This part joins a robot's swivel spindle to the arm's head and houses a 24 mm gear motor, or in one arm a shorter encoder, that hangs from the head. Heights count from its underside. The spindle's 40 mm flange ends at 2 mm, with four M3 threads and a 3 mm dowel on a 32 mm circle. Two fixed 3 mm pins, opposite each other at 24 mm radius, reach up to 4 mm and must stop the swivel at ±45°. The head sits at 75 mm, with a 38.9 mm pilot 3 mm deep, and three M3 screws and a dowel hole on a 47 mm circle. The motor's tail ends at 3 mm. Its leads, with a 13 mm wide plug, leave sideways about 28 mm up, and its heat must escape. Peak swivel torque is 0.7 N m. Four a year, for indoor use.

At four a year this hollow shape is printed in ABS. It is printed upside down, so that the face that seats on the spindle is a top face, and both registers are then finished by machining.

The tube is 56 mm outside and 39 mm inside. Its 8.5 mm wall takes the head's threaded inserts with at least 2 mm of plastic on each side. A 3 mm floor bolts to the spindle's flange inside a 40.1 mm register, and its 25 mm hole lets the motor's tail pass.

Two curved slots, 3.5 mm wide and 4.5 mm deep, take the stop pins and leave 0.5 mm above them. At peak torque each pin presses with 0.7 / (2 × 0.024) = 15 N.

A 14 × 18 mm window lets the plug through. Three 4 mm vents near the top let warm air out.

CAD program (build123d, mm):

```python
"""Turret. Its underside, from which the brief counts heights, lies at z = 111."""

import math
from build123d import *

SWIVEL_BEARING = (20, 32, 7, 23.8)  # 6804
BREAK = 0.3  # lead-in chamfer
PILOT_PLAY = 0.1
PRESS_SMALL = 0.05
DOWEL_D = 3
DOWEL_L = 12
DOWEL_ROOM = 1
DOWEL_IN_ABS = DOWEL_D - PRESS_SMALL
DOWEL_FREE = DOWEL_D + PILOT_PLAY
SWIVEL_RANGE = (-45, 45)
STOP_SLOT_W = 3.5
SWIVEL_STOP_R = 24
SWIVEL_STOP_ANGLES = (90, 270)
SWIVEL_SLOT_DEEP = 4.5
COLLAR_TOP = 110
LOWER_BEARING_Z = 68
BEARING_SPAN = 32
SPINDLE_FLANGE_D, SPINDLE_FLANGE_T, SPINDLE_PCD = 40, 5, 32
TURRET_D, TURRET_GAP, TURRET_TOP = 56, 1, 186
TURRET_BORE, TURRET_FLOOR, TURRET_FLOOR_HOLE = 39, 3, 25
VENT_D, VENT_Z, VENT_ANGLE = 4, 175, 75
WINDOW_W, WINDOW_H, WINDOW_Z = 14, 18, 139
TURRET_Z = COLLAR_TOP + TURRET_GAP
UPPER_BEARING_Z = LOWER_BEARING_Z + BEARING_SPAN
UPPER_BEARING_TOP = UPPER_BEARING_Z + SWIVEL_BEARING[2]
SPINDLE_TOP = UPPER_BEARING_TOP + 1 + SPINDLE_FLANGE_T
SPINDLE_DOWEL = (0, SPINDLE_PCD / 2)
HEAD_PCD = 47
HEAD_DOWEL_ANGLE = 30
HEAD_DOWEL_OUT = 5
CLEAR = {2: 2.4, 3: 3.4, 4: 4.5, 5: 5.5}
INSERT = {2: (3, 4), 3: (4, 5)}
UP = (Align.CENTER, Align.CENTER, Align.MIN)


def sin(degrees):
    return math.sin(math.radians(degrees))


def cos(degrees):
    return math.cos(math.radians(degrees))


def bolt_circle(pcd, count=4, start=45):
    return [(pcd / 2 * cos(start + k * 360 / count), pcd / 2 * sin(start + k * 360 / count)) for k in range(count)]


def on_circle(r, *angles):
    return [(r * cos(angle), r * sin(angle)) for angle in angles]


def stop_reach(r, limits):
    """The angle from the middle of a stop's slot to the centres of its round ends, which the pin meets at the ends of that range."""
    return (limits[1] - limits[0]) / 2 - math.degrees((STOP_SLOT_W - DOWEL_D) / 2 / r)


def stop_slot(r, limits, middle=0):
    reach = stop_reach(r, limits)
    with BuildSketch() as slot:
        with BuildLine():
            arc = CenterArc((0, 0), r, middle - reach, 2 * reach)
        SlotArc(arc, STOP_SLOT_W)
    return slot.sketch


def stepped(start, *steps):
    """Corners (r, z) of a row of (diameter, end) steps that begins at z = start."""
    corners = []
    for d, end in steps:
        corners += [(d / 2, start), (d / 2, end)]
        start = end
    return corners


def broken(outside, inside=(), edge=BREAK):
    """A turned piece's half section, up the outside and down the inside, with its square outer edges chamfered."""
    corners = [*outside, *(reversed(inside) if inside else [(0, outside[-1][1]), (0, outside[0][1])])]
    points = []
    for a, b, c in zip(corners[-1:] + corners, corners, corners[1:] + corners[:1]):
        before, after = math.dist(a, b), math.dist(b, c)
        turn = ((b[0] - a[0]) * (c[1] - b[1]) - (b[1] - a[1]) * (c[0] - b[0])) / before / after
        if b[0] > 0 and turn > 0.99 and min(before, after) > 2 * edge:
            points += [tuple(q + (p - q) * edge / run for p, q in zip(other, b)) for other, run in ((a, before), (c, after))]
        else:
            points.append(b)
    return points


def half_section(points, plane=Plane.XZ):
    with BuildSketch(plane) as sketch:
        with BuildLine():
            Polyline(*points, close=True)
        make_face()
    return sketch.sketch


def radial(angle, r, z):
    """A plane at radius r that looks outward from the z axis."""
    return Plane((r * cos(angle), r * sin(angle), z), x_dir=(0, 0, -1), z_dir=(cos(angle), sin(angle), 0))


def reamed(d, depth):
    """A close hole with its lead-in, down from z = 0."""
    with BuildPart() as hole:
        revolve(half_section([(0, -depth), (d / 2, -depth), (d / 2, -BREAK), (d / 2 + BREAK, 0), (0, 0)]), Axis.Z)
    return hole.part


HEAD_DOWEL, = on_circle(HEAD_PCD / 2, HEAD_DOWEL_ANGLE)

inside = stepped(TURRET_Z, (SPINDLE_FLANGE_D + PILOT_PLAY, SPINDLE_TOP), (TURRET_FLOOR_HOLE, SPINDLE_TOP + TURRET_FLOOR), (TURRET_BORE, TURRET_TOP))
with BuildPart() as turret:
    revolve(half_section(broken(stepped(TURRET_Z, (TURRET_D, TURRET_TOP)), inside)), Axis.Z)
    for angle in SWIVEL_STOP_ANGLES:
        extrude(Pos(0, 0, TURRET_Z) * stop_slot(SWIVEL_STOP_R, SWIVEL_RANGE, angle), amount=SWIVEL_SLOT_DEEP, dir=(0, 0, 1), mode=Mode.SUBTRACT)
    with Locations(Plane((*SPINDLE_DOWEL, SPINDLE_TOP), z_dir=(0, 0, -1))):
        add(reamed(DOWEL_FREE, TURRET_FLOOR), mode=Mode.SUBTRACT)
    with Locations((*HEAD_DOWEL, TURRET_TOP)):
        add(reamed(DOWEL_IN_ABS, DOWEL_L - HEAD_DOWEL_OUT + DOWEL_ROOM), mode=Mode.SUBTRACT)
    with Locations(*[(x, y, SPINDLE_TOP + TURRET_FLOOR) for x, y in bolt_circle(SPINDLE_PCD)]):
        Hole(CLEAR[3] / 2, TURRET_FLOOR)
    with Locations(*[(x, y, TURRET_TOP) for x, y in bolt_circle(HEAD_PCD, 3, 90)]):
        Hole(INSERT[3][0] / 2, INSERT[3][1] + 2)
    with Locations(*[radial(VENT_ANGLE + 120 * k, 0, VENT_Z) for k in range(3)]):
        Cylinder(VENT_D / 2, TURRET_D, align=UP, mode=Mode.SUBTRACT)
    with BuildSketch(radial(180, 0, WINDOW_Z)):
        RectangleRounded(WINDOW_H, WINDOW_W, 3)
    extrude(amount=TURRET_D, mode=Mode.SUBTRACT)

result = turret.part
```
